Beside one mast of a robot's lifting boom, a post has to carry the boom's winch motor and its end stops. Quantity: one a year. Datum: the mast's axis at deck level; x forward, z up, in mm.

- Foot: two wooden blocks, 30 thick and 89 high, centred at x ±31.7. Their ends form a flat face; 4 mm screws go in at z 53 and 77.
- Boom pivot at (0, 466): a 25 mm tube turns with the boom and passes through.
- A 12 mm cross pin on that tube swings just outside the post. It must be stopped by two 10 mm pegs, centred at (42, 455) and (-7, 423). A stalled winch brings 10 N m.
- Two limit-switch plates: screws at (54, 445) and (85, 445), and at (-3, 408) and (-16, 380).
- Motor plate: screws at (2, 227) and (2, 259).
- To be cleared: the winch's coupling, 25 mm across, which turns beside the post at (-32, 235), and the steel braces on the blocks' ends, 2 mm thick, which reach up to z 37.

The blocks lie against one flat face and everything else on the opposite one, so a single board does the job: 15 mm plywood, routed and painted.

The size that matters is the neck. When the boom is driven against a peg, peg and eye form a couple of 10 N m, and the neck carries it in its own plane. At 19 mm wide its section modulus is 15 x 19²/6 = 902 mm³, so the stress is 11 MPa.

The foot spans both blocks, 93 mm, and is 48 mm high, with four countersunk screws. The head spreads forward to x 93 for one switch and down the rear for the other. Its eye is 26 mm, half a millimetre clear of the tube all round, so the tube bears there when the pin presses on a peg. The peg holes are 10.1 mm, for glue. The 15 mm thickness gives the pegs their grip.

The part in OpenSCAD (millimetres):

```openscad
/* Upright. Carries the boom's winch motor; its head has an eye round the torque tube, and the boom's pegs and switches.
Drawn lying down: x is forward from the mast's axis, y is up from the deck (the brief's z), and z runs from the outer face to the blocks. */

$fn = 96;
eps = 0.01;

BASE_Z = 46;
BASE_T = 15;
DECK = BASE_Z + BASE_T;
ROUTER_R = 5;  // inside corners
PILOT_3 = 2;
CLEAR_4 = 4.5;
SINK_4 = 8;
PIPE_D = 33.4;
MAST_X = -253;
PIVOT_Z = 527;
BLOCK_T = 30;
BLOCK_H = 89;
REAR_BLOCK_X = MAST_X - (PIPE_D + BLOCK_T) / 2;
FRONT_BLOCK_X = MAST_X + (PIPE_D + BLOCK_T) / 2;
UPRIGHT_X = -251;
UPRIGHT_W = 19;
UPRIGHT_T = 15;
UPRIGHT_SCREW_HS = [53, 77];
UPRIGHT_FOOT_H = 48;
// the upright's head, from the boom's axis
HEAD_R = 22;
HEAD_NOSE = 93;
HEAD_CHIN = 28;
HEAD_TIP = 12;
HEAD_NAPE = 96;
HEAD_EYE = 26;
BOOM_TRIP = 65;  // where its upper limit switch opens
BOOM_RANGE = 66;  // and its upper peg
REST_D = 12;
PEG_D = 10;
PEG_R = 42;
BOOM_TOUCH_R = 60;
WINCH_Z = 296;
MOTOR_PLATE_SCREWS = [-8, 24];  // up from the winch's axis
LIMIT_HOLE_ZS = [10.5, 20];
ROLLER = [13.5, 24];  // the roller as pressed
ROLLER_D = 5;
LEVER_PIVOT = [8.2, 7];
LEVER_LANDED = -3.4;  // the lever under the resting boom
LIMIT_MID = (LIMIT_HOLE_ZS[0] + LIMIT_HOLE_ZS[1]) / 2;
SWITCH_PLATE_SLOTS = [-15.5, 15.5];

half = (PIPE_D + 2 * BLOCK_T) / 2;
axis = PIVOT_Z - DECK;
left = UPRIGHT_X - MAST_X - UPRIGHT_W / 2;
right = UPRIGHT_X - MAST_X + UPRIGHT_W / 2;
crown_r = HEAD_R - 2;
brow = atan((HEAD_R + HEAD_TIP) / (HEAD_NOSE - HEAD_R));  // slope from the crown down to the nose

// The way that lies so many degrees up from +x.
function pitched(angle) = [cos(angle), sin(angle)];

function arc(centre, r, from, to, steps = 24) =
    [for (i = [0:steps]) centre + r * pitched(from + (to - from) * i / steps)];

// A peg that stops the boom at an angle, which it reaches as its angle grows (1) or shrinks (-1).
function peg_at(angle, sense) =
    [0, axis] + pitched(angle) * PEG_R + pitched(angle + 90 * sense) * (REST_D + PEG_D) / 2;

// From a limit switch's corner to its roller, with its lever at an angle.
function reach(out) =
    let (lever = ROLLER - LEVER_PIVOT)
    LEVER_PIVOT + [lever[0] * cos(out) + lever[1] * sin(out), lever[1] * cos(out) - lever[0] * sin(out)];

// The screws of a switch's plate, which the boom meets as its angle grows (1) or shrinks (-1) to that one.
function switch_screws(angle, sense, out = 0) =
    let (roller = reach(out))
    [for (y = SWITCH_PLATE_SLOTS)
        [0, axis]
        + pitched(angle) * (BOOM_TOUCH_R + roller[1] - LIMIT_MID + y)
        + pitched(angle + 90 * sense) * ((REST_D + ROLLER_D) / 2 + roller[0])];

PEGS_AT = [peg_at(0, -1), peg_at(180 + BOOM_RANGE, 1)];
LIMIT_SEATS = concat(switch_screws(180 + BOOM_TRIP, 1), switch_screws(0, -1, LEVER_LANDED));
MOTOR_PLATE_SEATS = [for (z = MOTOR_PLATE_SCREWS) [UPRIGHT_X - MAST_X, WINCH_Z - DECK + z]];

// foot and head
module profile() {
    offset(r = -ROUTER_R) offset(delta = ROUTER_R)
        polygon(concat(
            [
                [-half, BLOCK_H - UPRIGHT_FOOT_H],
                [half, BLOCK_H - UPRIGHT_FOOT_H],
                [half, BLOCK_H],
                [right, BLOCK_H],
                [right, axis - HEAD_CHIN],
                [HEAD_NOSE, axis - HEAD_CHIN],
                [HEAD_NOSE, axis - HEAD_TIP]
            ],
            arc([HEAD_R - crown_r * tan(brow / 2), axis + HEAD_R - crown_r], crown_r, 90 - brow, 90),
            arc([-HEAD_R + crown_r, axis + HEAD_R - crown_r], crown_r, 90, 180),
            [
                [-HEAD_R, axis - HEAD_NAPE],
                [left, axis - HEAD_NAPE - HEAD_R],
                [left, BLOCK_H],
                [-half, BLOCK_H]
            ]
        ));
}

module hole(r) {
    translate([0, 0, -eps])
        cylinder(r = r, h = UPRIGHT_T + 2 * eps);
}

module countersunk_hole() {
    hole(CLEAR_4 / 2);
    translate([0, 0, -eps])
        cylinder(r1 = SINK_4 / 2 + eps, r2 = CLEAR_4 / 2, h = (SINK_4 - CLEAR_4) / 2 + eps);
}

module upright() {
    difference() {
        linear_extrude(height = UPRIGHT_T)
            profile();

        translate([0, axis, 0])
            hole(HEAD_EYE / 2);

        for (p = PEGS_AT)
            translate(p)
                hole(PEG_D / 2 + 0.05);

        for (p = concat(LIMIT_SEATS, MOTOR_PLATE_SEATS))
            translate(p)
                hole(PILOT_3 / 2);

        for (x = [REAR_BLOCK_X, FRONT_BLOCK_X], h = UPRIGHT_SCREW_HS)
            translate([x - MAST_X, h, 0])
                countersunk_hole();
    }
}

upright();
```
